Behind the removable nose of a survey aircraft, one part has to join the two body shells at their front rim, hold the nose cap, and guide an equipment tray that slides out forwards.

Stations run aft from the nose, z up from the shells' seam. The shells, 1.5 mm thick, start at station 170; the cap ends there. Outside, the body is 68 mm half wide, 48 high and 62 deep at station 158, and 74, 52 and 68 at 184. Four M3 screws hold the cap at station 164, x = ±36, above and below.

The tray is 120 wide and 4 thick, its underside at z = 5. It ends just ahead of a 4 mm bulkhead at station 351, which has an upright slot 6.25 x 20.25 at x = ±63.4, z = 0. On the bulkhead's front, two M5 bolt heads on 10 mm washers stand at x = ±31, z = 2.5, and the rim of a battery well comes up to z = -12.5. The battery, 86 wide, goes in through the ring before the tray. Two M3 screws fix the tray from above at x = ±50, station 151.

Loaded, the tray weighs about 2 kg, up to 1.5 of it a camera at station 300. It sees 10 g downwards in a landing on the airbag, 33 g in one on the bare skid, and 8 g aft. Forty a year.

Ring, screw bosses and both rails have to line up with each other, so I make them one piece. Sintered PA12 allows that without a tool at 40 a year.

The ring runs from station 158 to 184, lapping 12 mm into the cap and 14 mm into the shells. Its wall is 2 mm, with bosses for heat-set inserts where the cap's screws enter.

The rails are channels from the ring to the bulkhead. They leave the tray 0.4 mm at each side and above, and flare over their first 8 mm so that it finds its way in. A landing on the airbag puts 200 N on the two, and one on the bare skid 650 N, carried by 3 mm lower lips and 24 mm deep webs. With all 650 N at the camera, each web, 3 mm thick and free for 169 mm between ledge and bulkhead, is bent by 325 x 118 x 51 / 169 = 11 600 N mm. That is 40 MPa, and sintered PA12 breaks at about 48: the rails hold, but with little to spare, so look them over for cracks after a landing on the bare skid. A tenon on each rail is bonded into the bulkhead's slot, and a crossbar ties the far ends so that they keep their distance before bonding. Two ledges reach forward to station 146 and take the tray's screws where a key gets at them with the nose off.

CAD program (CadQuery, mm):

```python
"""Nose ring. Joins the shells' front rims, and carries the nose cap and the tray's rails"""

import math
import cadquery as cq

UP, DOWN = 1, -1
BOND = 0.1
POD = [(0, 0, 0, 0), (30, 30, 26, 28), (100, 53, 40, 49), (170, 71, 50, 65), (250, 87, 59, 81), (350, 101, 68, 102), (470, 110, 73, 117),
       (600, 106, 69, 103), (700, 95, 63, 81), (790, 81, 57, 66), (870, 68, 52, 56), (910, 58, 45, 48), (960, 0, 0, 0)]
POD_FULLNESS = 2.4
FILLET_REACH = 70
STUB = [(-60, 240, 685), (0, 210, 688), (60, 240, 685), (120, 303, 679), (170, 355, 674), (220, 386, 670), (275, 412, 667)]
SHELL_WALL = 1.5
SKIN_WALL = 0.8
CREST, UPPER, LOWER, EDGE = 0.3, 0.072, 0.048, 0.004  # section, 12% thick, in parts of the chord
REFLEX = {UP: 0.45, DOWN: 0.05}
MAIN_FRAME = 351
MAIN_PLY = 4
TRAY_Z = 5
TRAY_PLY = 4
TRAY_HALF = 60
RAIL_PLAY, RAIL_WEB, RAIL_LIP, RAIL_Z, RAIL_TENON, RAIL_TIE = 0.4, 3, 4, (-12, 12), (6, 20), (6, 7)
RING_FROM, RING_TO, RING_WALL, LEDGE_X, LEDGE_STATION = 158, 184, 3.6, 50, 151
NOSE_SCREW_STATION = 164
NOSE_SCREW_X = 36
INSERT_D = 4
INSERT_LENGTH = 4
INSERT_SUNK = 1.7
M3_CLEAR = 3.4


def spot(x, station, z=0):
    return cq.Vector(x, -station, z)


def fair(rows, at):
    """The row at any place, on smooth curves through the rows."""
    k = max(0, min(sum(row[0] <= at for row in rows) - 1, len(rows) - 2))
    a, b = rows[k], rows[k + 1]
    before, after = rows[max(k - 1, 0)], rows[min(k + 2, len(rows) - 1)]
    step = b[0] - a[0]
    t = (at - a[0]) / step
    slopes = [((b[i] - before[i]) / (b[0] - before[0]), (after[i] - a[i]) / (after[0] - a[0])) for i in range(1, len(a))]
    return [(1 + 2 * t) * (1 - t) ** 2 * u + t * t * (3 - 2 * t) * v + step * t * (1 - t) * ((1 - t) * p - t * q) for u, v, (p, q) in zip(a[1:], b[1:], slopes)]


def crossing(outside_by, inner, outer):
    """The place between inner and outer where outside_by passes zero."""
    for _ in range(22):
        middle = (inner + outer) / 2
        inner, outer = (middle, outer) if outside_by(middle) < 0 else (inner, middle)
    return (inner + outer) / 2


def stub_planform(x, wall=0):
    """A wall is thicker along the chord where the leading edge is swept."""
    front, back = fair(STUB, x)
    front += wall * (math.hypot(1, fair(STUB, x + 1)[0] - front) - 1)
    return front, back - front


def foil(front, chord, wall=0):
    """A wing section, or the room that lies wall inside it: front, chord, crest, up, low, edge."""
    return front + wall, chord - 2 * wall, CREST * chord - wall, UPPER * chord - wall, LOWER * chord - wall, EDGE * chord + SKIN_WALL - wall


def foil_height(f, station, side):
    """Height from the chord line: an elliptic nose, a reflexed back and a round trailing edge."""
    front, chord, crest, up, low, edge = f
    aft, high = station - front, up if side == UP else low
    if aft < crest:
        return high * math.sqrt(max(1 - (1 - aft / crest) ** 2, 0))
    v = min((aft - crest) / (chord - edge - crest), 1)
    radius = edge + (high - edge) * (1 - v * v) * (1 - REFLEX[side] * v * v)
    return math.sqrt(max(radius ** 2 - max(aft - chord + edge, 0) ** 2, 0))


def pod_row(station, wall):
    """Half width, height and depth of the pod, wall inside its skin."""
    ends = {POD[0][0]: wall, POD[-1][0]: -wall}
    squares = [(s + ends.get(s, 0), *(max(v - wall, 0) ** 2 * (s not in ends) for v in sizes)) for s, *sizes in POD]
    return [math.sqrt(max(v, 1e-4)) for v in fair(squares, station)]


def clear_of_ellipse(x, y, a, b):
    """How far a point lies outside a quarter ellipse, by stepping along its circles of curvature."""
    u = v = math.sqrt(0.5)
    for _ in range(4):
        cx, cy = (a * a - b * b) * u ** 3 / a, (b * b - a * a) * v ** 3 / b
        part = math.hypot(a * u - cx, b * v - cy) / math.hypot(x - cx, y - cy)
        u, v = max((cx + (x - cx) * part) / a, 0), max((cy + (y - cy) * part) / b, 0)
        u, v = u / math.hypot(u, v), v / math.hypot(u, v)
    return math.copysign(math.hypot(x - a * u, y - b * v), math.hypot(x / a, y / b) - 1)


def clear_of_body(x, station, z, wall=0):
    """About how far a point lies outside the centre body: pod and wing stub, blended by a fillet."""
    side, x, z = UP if z >= 0 else DOWN, abs(x), max(abs(z), 1e-6)
    half, *heights = pod_row(station, wall)
    size = ((x / half) ** POD_FULLNESS + (z / heights[side == DOWN]) ** POD_FULLNESS) ** (1 / POD_FULLNESS)
    pod = (1 - 1 / size) * math.hypot(x, z)
    f = foil(*stub_planform(x, wall), wall)
    front, chord, crest, up, low, edge = f
    ahead, last, high = front + crest - station, front + chord - edge, up if side == UP else low
    if ahead > 0:
        wing = clear_of_ellipse(ahead, z, crest, high)
    else:
        wing = math.hypot(max(station - last, 0), z) - foil_height(f, min(station, last), side)
    reach = FILLET_REACH + 0.7 * wall
    return min(pod, wing) - max(1 - abs(pod - wing) / reach, 0) ** 3 * reach / 5


def body_height(x, station, side, wall=0):
    return crossing(lambda z: clear_of_body(x, station, side * z, wall), 0, 120)


def girth(station, wall, count=32):
    """The pod's section across the nose."""
    ways = [(math.cos(a), math.sin(a)) for a in (2 * math.pi * (k + 0.5) / count for k in range(count))]
    radii = [crossing(lambda r: clear_of_body(r * u, station, r * v, wall), 0, 120) for u, v in ways]
    points = [spot(r * u, station, r * v) for r, (u, v) in zip(radii, ways)]
    return cq.Wire.assembleEdges([cq.Edge.makeSpline(points, periodic=True, parameters=list(range(count + 1)))])


def nose(first, last, wall):
    """The pod between two stations, wall inside its skin."""
    return cq.Workplane(obj=cq.Solid.makeLoft([girth(s, wall) for s in spaced(first, last, 4)]))


def skin_plane(x, station, side):
    """The plane that touches the centre body above or below a point, facing outward."""
    z = side * body_height(x, station, side)
    slope = [clear_of_body(x + a, station - b, z + c) - clear_of_body(x - a, station + b, z - c) for a, b, c in ((0.2, 0, 0), (0, 0.2, 0), (0, 0, 0.2))]
    return cq.Workplane(cq.Plane(origin=spot(x, station, z), normal=cq.Vector(*slope)))


def spaced(first, last, count):
    return [first + (last - first) * k / (count - 1) for k in range(count)]


def block(x0, x1, s0, s1, z0, z1):
    """A box between two values each of x, station and z."""
    return cq.Workplane("XY", origin=(x0, -s1, z0)).box(x1 - x0, s1 - s0, z1 - z0, centered=False)


def round_bar(seat, diameter, first, last):
    return seat.workplane(offset=first).circle(diameter / 2).extrude(last - first)


NOSE_SEATS = [skin_plane(way * NOSE_SCREW_X, NOSE_SCREW_STATION, side) for way in (1, -1) for side in (UP, DOWN)]
LEDGE_SEATS = [cq.Workplane("XY", origin=(x, -LEDGE_STATION, TRAY_Z)) for x in (LEDGE_X, -LEDGE_X)]
BAY_FROM = MAIN_FRAME + MAIN_PLY
TRAY_TOP = TRAY_Z + TRAY_PLY
RAIL_X = TRAY_HALF + RAIL_PLAY


def insert_hole(seat):
    """The stepped hole of an M3 heat-set insert whose top lies on seat."""
    return round_bar(seat, INSERT_D, -INSERT_LENGTH, 3).union(round_bar(seat, M3_CLEAR, -INSERT_LENGTH - 3, -INSERT_LENGTH + 1))


def tray_rail():
    """The right one of the two channels in which the tray slides; its tenon is bonded into the main frame."""
    def groove(station, flare):
        half, top = RAIL_X + flare, TRAY_TOP + RAIL_PLAY + flare
        corners = [(-half, TRAY_Z), (half, TRAY_Z), (half, top), (-half, top)]
        return cq.Wire.makePolygon([spot(x, station, z) for x, z in corners], close=True)
    slot = cq.Solid.makeLoft([groove(RING_FROM, 1.2), groove(RING_FROM + 8, 0), groove(MAIN_FRAME, 0)], True)
    return (
        block(RAIL_X, RAIL_X + RAIL_WEB, RING_FROM, MAIN_FRAME, *RAIL_Z)
        .union(block(RAIL_X, RAIL_X + RAIL_TENON[0], MAIN_FRAME - 2 * RAIL_TIE[0], BAY_FROM, -RAIL_TENON[1] / 2, RAIL_TENON[1] / 2))
        .union(block(TRAY_HALF - RAIL_LIP, RAIL_X, RING_FROM, MAIN_FRAME, TRAY_Z - RAIL_WEB, RAIL_Z[1]))
        .cut(cq.Workplane(obj=slot))
    )


room = nose(RING_FROM - 1, RING_TO + 1, RING_WALL)
for seat in NOSE_SEATS:
    room = room.cut(round_bar(seat, 9, -9.5, 0))
ring = nose(RING_FROM, RING_TO, SHELL_WALL + BOND).cut(room)

flank = [(pod_row(s, RING_WALL - 1)[0], -s) for s in (RING_FROM + 2, RING_TO - 2)]
outline = [(LEDGE_X - 5, 5 - LEDGE_STATION), (LEDGE_X + 8, 5 - LEDGE_STATION), *flank, (LEDGE_X + 8, 2 - RING_TO), (LEDGE_X - 5, -RING_FROM)]
ledge = cq.Workplane("XY", origin=(0, 0, TRAY_Z)).polyline(outline).close().extrude(-8)
rail = tray_rail()
for piece in (ledge, rail):
    ring = ring.union(piece).union(piece.mirror("YZ"))
ring = ring.union(block(-RAIL_X, RAIL_X, MAIN_FRAME - RAIL_TIE[0], MAIN_FRAME, RAIL_Z[0], RAIL_Z[0] + RAIL_TIE[1]))  # ties the rails' far ends

for seat in [*(s.workplane(offset=-INSERT_SUNK) for s in NOSE_SEATS), *LEDGE_SEATS]:
    ring = ring.cut(insert_hole(seat))

result = ring
```
